A drone's motor needs a seat on top of its arm. The datum is the motor's axis. The arm is a 40 mm 6061 tube, looped round that axis with its centre line at 110 mm radius; inboard, its two sides spread by 4.5 degrees each. The motor's foot is a ring of six posts, from 136 to 186 mm in diameter. It has six M10 threads on a 160 mm circle, the first one outward, and two 5 mm dowels that stand 6 mm proud at (80, 12) and (-80, -12), with x outward. Inside the foot, a 78 mm cap hangs 8 mm above the seat, and a 6 mm lead comes down from its centre. The motor has no fan: the wash of the propeller above cools it, and needs a way out below. It lifts 2.7 kN and turns with 280 N m. Quantity: 20 a year.

A flat plate welded to the tube's crown does the job: 8 mm 6061, laser-cut. Its nose has a radius of 116 mm and its sides follow the tube's spread. Along the nose and the sides the edge thus lies 6 mm outside the tube's centre line, which leaves a corner for the weld. It ends 98 mm inboard.

Each screw brings 450 N. The inboard one is worst, as it lies midway between the arm's two sides, 233 mm apart. A strip 36 mm wide, less the screw's 11 mm hole, would carry it alone at 450 x 233 / 4 / 267 mm³ = 98 MPa, well below the 240 MPa at which the aged plate yields.

Six 26 mm vents on a 104 mm circle lie between the screws, in the gap between cap and foot. A 44 mm hole in the middle passes the lead and more air. The screw holes are 11 mm and the dowel holes 5.1 mm. They are drilled in one jig after welding, so that heat can't pull the pattern out of place.

CAD program (build123d, mm):

```python
"""Motor plate."""

import math
from build123d import *

DOWN = (Align.CENTER, Align.CENTER, Align.MAX)
CLEAR = {3: 3.4, 4: 4.5, 5: 5.5, 6: 6.6, 8: 9, 10: 11, 12: 13}


def cos(degrees):
    return math.cos(math.radians(degrees))


def tan(degrees):
    return math.tan(math.radians(degrees))


BOW_TOE = 4.5
PLATE_T, PLATE_R, PLATE_TAIL = 8, 116, 90
PLATE_HOLE_D, PLATE_VENT_D, PLATE_VENT_CIRCLE = 44, 26, 104
POSTS = 6
FOOT_CIRCLE = 160
FOOT_DOWEL_Y = 12
PLATE_DOWEL_D = 5.1


def sink(d, depth):
    """A hole down from each current location."""
    Cylinder(d / 2, depth, align=DOWN, mode=Mode.SUBTRACT)


FOOT_DOWELS = [(side * FOOT_CIRCLE / 2, side * FOOT_DOWEL_Y) for side in (1, -1)]

with BuildPart() as plate:
    with BuildSketch():
        with BuildLine():
            nose = CenterArc((0, 0), PLATE_R, BOW_TOE - 90, 180 - 2 * BOW_TOE)
            tail = PLATE_R / cos(BOW_TOE) + PLATE_TAIL * tan(BOW_TOE)
            Polyline(nose @ 1, (-PLATE_TAIL, tail), (-PLATE_TAIL - PLATE_T, tail - PLATE_T), (-PLATE_TAIL - PLATE_T, PLATE_T - tail), (-PLATE_TAIL, -tail), nose @ 0)
        make_face()
        Circle(PLATE_HOLE_D / 2, mode=Mode.SUBTRACT)
        with PolarLocations(PLATE_VENT_CIRCLE / 2, POSTS, 180 / POSTS):
            Circle(PLATE_VENT_D / 2, mode=Mode.SUBTRACT)
        with PolarLocations(FOOT_CIRCLE / 2, POSTS):
            Circle(CLEAR[10] / 2, mode=Mode.SUBTRACT)
    extrude(amount=-PLATE_T)
    with Locations(*FOOT_DOWELS):
        sink(PLATE_DOWEL_D, PLATE_T)

result = plate.part
```
